This part carries the probe's removable tip and holds it in line with the lens. Take the plane where the tip's rear face seats as zero.

Ahead of it, the tip has a socket 8.00 mm across and 4.1 mm deep, with a slot 1.9 mm wide and 3.7 mm long that must fix its angle. The slot's edges along the socket are rounded to 1 mm. A captive nut pulls the tip home. Its M10 x 0.5 thread first catches when the tip is still 3.0 mm off its seat, and by then the tip must already be centred. The nut's rear lip is 1.1 mm thick with an 8.2 mm bore, and the nut goes on from behind.

The chassis, anodised aluminium, starts 2.6 mm behind zero with an 8 mm bore that ends on a shoulder 11.6 mm behind zero. A lens tube 6.2 mm across slides through the middle. The tip brings 50 N straight in and 30 N across, 15.6 mm ahead of zero. We need 3,000 a year.

Tips will be swapped often, so the pilot has to resist wear: stainless 303, turned from bar, with the key milled.

The pilot is 7.97 mm across and 3.8 mm long. It enters the socket 0.8 mm before the thread catches and stops 0.3 mm short of the socket's floor. One key, 1.8 mm wide, sets the angle; its roots are left round by the cutter, to the same 1 mm as the slot's edges. Its front slopes back at 45 degrees, which keeps it over 0.1 mm short of the slot's end.

The flange is the tip's seat and also keeps the nut captive. At 9.3 mm it passes the nut's thread, about 9.46 mm inside, yet overlaps the lip by 0.55 mm. It is 1.3 mm thick, which leaves the lip 0.2 mm of play before the chassis.

The shank is 7.94 mm, with room for the anodised bore and adhesive, and rests on the shoulder. The 6.5 mm bore clears the lens tube by 0.15 mm a side. The 30 N load bends the shank at the chassis by 30 x 18.2 / 27 = 20 MPa.

CAD program (CadQuery, mm):

```python
"""Barrel. Its pilot centres the tip and its key keeps that from turning; both engage before the nut's thread.
X runs rearward from the pilot's front; the tip's seat, the brief's zero, is at x = PILOT_L."""

import cadquery as cq

FIT = 0.03
ANODISED_FIT = 0.06
EDGE = 0.25
THREAD_D = 10
KEY_W = 1.8
KEY_R = 1
BARREL_D, BARREL_BORE, PILOT_L, FLANGE_D, FLANGE_T, SHANK_L = 8, 6.5, 3.8, 9.3, 1.3, 10.3


def revolved(*outline):
    """A body about X from corners (x, r)."""
    return cq.Workplane("XY").polyline(outline).close().revolve(360, (0, 0, 0), (1, 0, 0))


def keyed(d, w, length):
    """A round with a key toward +Y, whose roots the cutter leaves round."""
    key = cq.Workplane("YZ").center(d / 2, 0).rect(d, w).extrude(length)
    return cq.Workplane("YZ").circle(d / 2).extrude(length).union(key).edges("|X").edges("<Y").fillet(KEY_R)


r, shank, flange, end = (BARREL_D - FIT) / 2, (BARREL_D - ANODISED_FIT) / 2, PILOT_L + FLANGE_T, PILOT_L + FLANGE_T + SHANK_L
barrel = revolved((0, BARREL_BORE / 2), (0, r - EDGE), (FLANGE_D / 2 - r + EDGE, FLANGE_D / 2), (flange, FLANGE_D / 2), (flange, shank),
                  (end - EDGE, shank), (end, shank - EDGE), (end, BARREL_BORE / 2))
waste = cq.Workplane("YZ").circle(THREAD_D / 2).extrude(PILOT_L).cut(keyed(2 * r, KEY_W, PILOT_L))

result = barrel.cut(waste)
```
